A lug carries one pivot pin of a robot's swinging brush head.
- It mounts on the flat rear face of a beam 40 mm high. The beam has two slots for M5 nuts, 10 mm above and below its centreline.
- The 12 mm pin's axis is level and parallel to the beam, 29 mm behind that face and 44 mm above the centreline.
- The pin must turn with the lug, since its bearing is in the neighbouring arm, and it must come out for service.
- The robot's end wall is 37 mm behind the pin's axis. The head swings 10 degrees either way.
- Load at the pin: 410 N towards the beam.
- It lives in wash water. 1,200 a year.

The shape is a profile of constant thickness, so I mill it from a 16 mm block of 6061 in one outline and drill it from the edges in a jig. An extrusion would want its own die for a part this small.

The foot is 10.5 mm thick and covers the beam's full height, with two 5.5 mm holes for the slots. Its heel runs on 12 mm above the beam. The 410 N tips the lug about the beam's top edge, 24 mm below the pin, with 10 N m. The lower screw then sees about 300 N, which is little for an M5.

Round the pin the nose has a 13 mm radius. That leaves 7 mm of metal and stays 24 mm off the end wall. An M5 set screw enters the nose from above and locks the pin, so all turning happens in the arm's bearing. Slackened, it lets go of the pin.

CAD program (CadQuery, mm):

```python
"""Head lug. x points back from the beam, whose rear face is x = 89; y points up, and the beam's centreline is y = 62; z runs along the pin."""

import math
import cadquery as cq

CLEAR = {3: 3.4, 4: 4.5, 5: 5.5, 6: 6.6, 8: 9.0}
BEAM = (20, 40)
BEAM_Y = 79
BEAM_Z = 62
BEAM_FACE, BEAM_TOP, BEAM_SLOTS = BEAM_Y + BEAM[0] / 2, BEAM_Z + BEAM[1] / 2, (BEAM_Z - 10, BEAM_Z + 10)
PIVOT = (118, 106)
PIVOT_D = 12
ARM_T = 16
LUG_FOOT = 10.5
LUG_R = 13
PIN_LOCK = 110  # a set screw in the lug, at this angle, makes the pin turn in the bush
PIN_LOCK_D = 5


def on_nose(angle):
    a = math.radians(angle)
    return PIVOT[0] + LUG_R * math.cos(a), PIVOT[1] + LUG_R * math.sin(a)


foot, low = BEAM_FACE + LUG_FOOT, BEAM_Z - BEAM[1] / 2
heel, knee = (BEAM_FACE, BEAM_TOP + 12), (foot, BEAM_TOP - 2)

lug = (
    cq.Workplane("XY")
    .moveTo(*on_nose(-50))
    .threePointArc(on_nose(37.5), on_nose(125))
    .lineTo(*heel)
    .lineTo(BEAM_FACE, low)
    .lineTo(foot, low)
    .lineTo(*knee)
    .close()
    .extrude(ARM_T)
    .edges("|Z")
    .edges(cq.selectors.NearestToPointSelector((*knee, ARM_T / 2)))
    .fillet(6)
)

pivot_bore = cq.Workplane("XY").center(*PIVOT).circle(PIVOT_D / 2).extrude(ARM_T)

beam_holes = (
    cq.Workplane("YZ", origin=(BEAM_FACE, 0, ARM_T / 2))
    .pushPoints([(y, 0) for y in BEAM_SLOTS])
    .circle(CLEAR[5] / 2)
    .extrude(LUG_FOOT + 3)
)

lock_way = (math.cos(math.radians(PIN_LOCK)), math.sin(math.radians(PIN_LOCK)), 0)
lock_hole = (
    cq.Workplane(cq.Plane(origin=(*PIVOT, ARM_T / 2), xDir=(0, 0, 1), normal=lock_way))
    .circle(PIN_LOCK_D / 2)
    .extrude(LUG_R + 1)
)

result = lug.cut(pivot_bore).cut(beam_holes).cut(lock_hole)
```
